Inside a porcelain bushing, one part must both carry 25 A and hold the top terminal down. Set the porcelain's top face as zero.

- Above: the terminal's face is at +1 mm, with a blind M10 hole, threaded 12.3 deep.
- At -10: a 5 x 24 spring pin crosses your part and sits in a slot of the porcelain, so that the terminal can't turn.
- Between: the bore is 16 mm, and an insulating paper tube of 15 mm outside diameter must fit round your part.
- Below: the porcelain ends at -384. Then come, in order, 4.5 mm of washers with 10.5 mm bores, 7.5 mm of disc springs with 10.2 mm bores, an M10 nut (8.4), a cable lug and washers (5.4), and a second M10 nut.

The springs pull with 2,390 N all its life. The lower end hangs in hot oil. 800 a year.

The pull and the current are both modest, so machining decides: drawn C360 brass, 11.11 mm across, turned down and threaded M10 at each end. The full bar is left between, where the pin needs metal round it.

The pin's hole is the weakest section. It leaves about 43 mm²: 2,390 / 43 = 56 MPa and 0.6 A/mm², both easy for brass. An M10 rod all through would have less there.

The stack below the porcelain ends at -418. I make the rod 436 long and screw it 10 mm into the terminal, so it ends at -425 and shows 7 mm past the last nut. The lower thread is 40 long and starts about level with the porcelain's end; the washers and springs, with their 10.2 and 10.5 bores, therefore slide on freely. The upper thread is 13 long and runs out before the pin. The pin holds only the rod, so I also sweat this thread into the terminal with solder; otherwise the terminal could still unscrew.

The part in CadQuery (millimetres):

```python
"""HV rod.

It hangs down from z = 0, its upper end, which lies 11 above the porcelain's top face.
HV_TOP, CAP_UP and ROD_PIN_UP are heights over the underside of the porcelain's flange, 139 below that face.
"""

import cadquery as cq

HV_TOP = 139
CAP_STOP = (11.5, 26, 1)
ROD_PIN = (5, 24)
ROD_PIN_UP = HV_TOP - 10
CAP_UP = HV_TOP + CAP_STOP[2]
ROD_D, ROD_L, ROD_IN, ROD_THREADS, RUN_OUT = 11.112, 436, 10, (13, 40), 3

top, bottom = (length + RUN_OUT for length in ROD_THREADS)
rod = cq.Workplane("XY").circle(10 / 2).extrude(-ROD_L).edges("%CIRCLE").chamfer(1)
shank = (
    cq.Workplane("XY", origin=(0, 0, -top))
    .circle(ROD_D / 2)
    .extrude(-(ROD_L - top - bottom))
)
pin_hole = (
    cq.Workplane("YZ", origin=(0, 0, ROD_PIN_UP - CAP_UP - ROD_IN))
    .circle(ROD_PIN[0] / 2)
    .extrude(ROD_D, both=True)
)

result = rod.union(shank).cut(pin_hole)
```
